- Carries the moving end of a drag chain over a motor on a carriage.
- Datum: x along the travel, y from the centreline, z from the floor.
- Support: the upper edge of a 10 mm plate, y 135 to 145, at z 292, with M5 threads at x 264 and 288, y 140. Nothing else is near enough to hold it.
- Chain bracket: stands at z 296, from x 260 to 290, 80 wide about y 0. It takes M4 screws from above at x 275, y ±30.
- The motor's top is at z 282. Servo drives stand behind x 300.
- Allow 50 N from the chain, at y 0, in any direction.
- It must come off to free the motor. 200 a year, indoors.

The support and the chain bracket are 4 mm apart in height, so a flat 4 mm plate joins them without a bend. It is S355, laser-cut and zinc plated, 40 mm wide and 189 long, from y −40 to 149. It ends at x 296, 4 mm short of the servo drives.

It is held at one end only. The chain's 50 N at 135 mm gives 6,750 N mm on a modulus of 107 mm³, or 63 MPa. It sags about 0.9 mm, and the motor lies nearly 10 mm below.

Two 5.5 mm holes take the M5 screws into the supporting plate, so the shelf lifts off when the motor has to come out. The bracket's two holes are tapped M4 in the plate itself, because a nut underneath would be hard to reach above the motor.

The model, in CadQuery:

```python
"""Chain shelf. x and y are the brief's; z starts at the shelf's underside, 292 above the floor."""

import cadquery as cq

CLEAR = {3: 3.4, 4: 4.5, 5: 5.5, 6: 6.6, 8: 9, 10: 11}  # clearance holes, ISO 273
SIDE_T = 10
CHAIN = (80, 15)
CHAIN_LOOP_X = 256
CHAIN_END = (260, 290)
CHAIN_SHELF = (CHAIN_LOOP_X, 296)
CHAIN_SHELF_T = 4
CHEEK_IN = 135
CHAIN_END_SCREWS = [(sum(CHAIN_END) / 2, y) for y in (-30, 30)]
CHAIN_SHELF_SCREWS = [(x, CHEEK_IN + SIDE_T / 2) for x in (264, 288)]


def panel(x0, x1, y0, y1, thickness, radius):
    """A rectangular plate between its edges, with rounded corners."""
    return (
        cq.Workplane("XY", origin=(x0, y0, 0))
        .box(x1 - x0, y1 - y0, thickness, centered=False)
        .edges("|Z")
        .fillet(radius)
    )


result = (
    panel(*CHAIN_SHELF, -CHAIN[0] / 2, CHEEK_IN + SIDE_T + 4, CHAIN_SHELF_T, 3)
    .faces(">Z")
    .workplane(origin=(0, 0, 0))
    .pushPoints(CHAIN_SHELF_SCREWS)
    .hole(CLEAR[5])
    .pushPoints(CHAIN_END_SCREWS)
    .hole(4)
)
```
